The spray pump of a crop drone hangs on the upright front face of a moulded plastic tank. Its feet do not match the tank's threads, so a part is needed between them. Origin: the middle of the pattern on the tank's face, x across, z up.

- Tank: four M4 threaded inserts, 5.6 mm across, flush with the face at x = ±42, z = ±38 mm. Shrinkage varies, and a diagonal pair may stand up to 1.7 mm nearer or further apart.
- Above z = 45.5 mm the tank's wall leans forward, 40° from upright.
- The screws must not draw the inserts out of the wall.
- Pump: 0.39 kg, its axis 30 mm in front of this part. Its feet are 4 mm thick, with holes for M4 × 8 screws at x = ±31, z = −11 and +17 mm.
- Landing at twice the weight puts about 8 N on it.
- Outdoors, wet with chemicals, hosed down.
- 120 needed a year.

Eight newtons ask little of the section, so the threads set the thickness. An M4 × 8 screw through a 4 mm foot leaves 4 mm to engage, and a 5 mm plate takes that without the screw touching the tank. I cut the plate by laser from 6061-T6, 100 × 88 mm, tap the four pump holes and anodise it.

The leaning wall sets the height. A plate 92 mm high reaches z = 46 mm, 0.5 mm into that wall. That would hold it off the upper inserts, and their screws could draw them out. At 88 mm the top edge stands at z = 44 mm and clears the wall by 1.5 mm.

The shrinkage decides the tank holes. Each is a slot, 6 mm long and 4.5 mm wide, pointing to the plate's middle, the way the inserts move. A screw can shift 1 mm either way, so a diagonal pair takes up 2 mm against the 1.7 mm expected.

Large round holes would give the same freedom, but the 5.6 mm inserts could then be drawn into them. The slots' flanks, 4.5 mm apart, still bear on the inserts' ends.

Two columns of five 4.5 mm holes run down the sides.

The model, in build123d:

```python
"""Pump bracket, lying flat: the brief's z is y here, and the face on the tank is z = 0."""

import math
from build123d import *

CUT = Mode.SUBTRACT
SIDES = (-1, 1)
CLEAR = {3: 3.4, 4: 4.5, 5: 5.5, 8: 8.5}
TANK_SLOT = (6, CLEAR[4])  # length, width
BRACKET = (100, 88, 5)  # its top edge stays 1.5 below the wall that leans forward
BRACKET_HOLE_X = 42
BRACKET_FIXING = 38
BRACKET_HOLES = (-27, -17, 0, 17, 27)
PUMP_FEET = [(sx * 31, z) for sx in SIDES for z in (-11, 17)]
BRACKET_SCREWS = [(sx * BRACKET_HOLE_X, sz * BRACKET_FIXING) for sx in SIDES for sz in SIDES]

with BuildPart() as bracket:
    with BuildSketch():
        RectangleRounded(*BRACKET[:2], 5)
        with Locations(*((s * BRACKET_HOLE_X, z) for s in SIDES for z in BRACKET_HOLES)):
            Circle(CLEAR[4] / 2, mode=CUT)
        with Locations(*(Pos(x, z) * Rot(0, 0, math.degrees(math.atan2(z, x))) for x, z in BRACKET_SCREWS)):  # each points to the middle, as the tank shrinks
            SlotOverall(*TANK_SLOT, mode=CUT)
        with Locations(*PUMP_FEET):
            Circle(4 / 2, mode=CUT)  # tapped M4
    extrude(amount=BRACKET[2])

result = bracket.part
```
